Preload in the main bearings of a robot joint reducer is set by filling a gauged gap of 0.3 to 0.7 mm between a flange collar and a bearing inner ring. Both share a 104.02 mm seat, which meets the collar, the datum face, in a 0.4 mm root radius; the collar is 118 mm across, and the bearing ring's end face reaches to 113.9 mm. The filling piece is clamped and doesn't turn, carries the bearing's full axial load, must let 4 mm pins at 55 mm radius push the ring off through the collar, and is needed 12,000 times a year.

A flat ring does the whole job, so accuracy of thickness is what counts. It is stamped from hardened spring steel strip, then ground on both faces to its grade. The middle grade is 0.5 mm, and the grades run from 0.3 to 0.7 mm to match the gauged gap.

The 105 mm bore clears the seat's root radius, which spreads to 104.82 mm. A tighter bore would ride up on the radius and tilt the bearing ring. The outside is 114 mm, so the ring's end face is backed over its full width and the load spreads evenly.

The shim covers the push-off holes. The pins therefore press on it, and it passes their force to the bearing ring and comes off with it, ready to be exchanged for another grade.

The part in build123d (millimetres):

```python
"""Main shim."""

from build123d import *

MAIN_SHIM_D, MAIN_SHIM_OD, MAIN_SHIM_T = 105, 114, 0.5  # graded 0.3 to 0.7 to set the preload
bore = MAIN_SHIM_D
outside = MAIN_SHIM_OD
thickness = MAIN_SHIM_T

with BuildPart() as ring:
    with BuildSketch():
        Circle(outside / 2)
        Circle(bore / 2, mode=Mode.SUBTRACT)
    extrude(amount=thickness)

result = ring.part
```
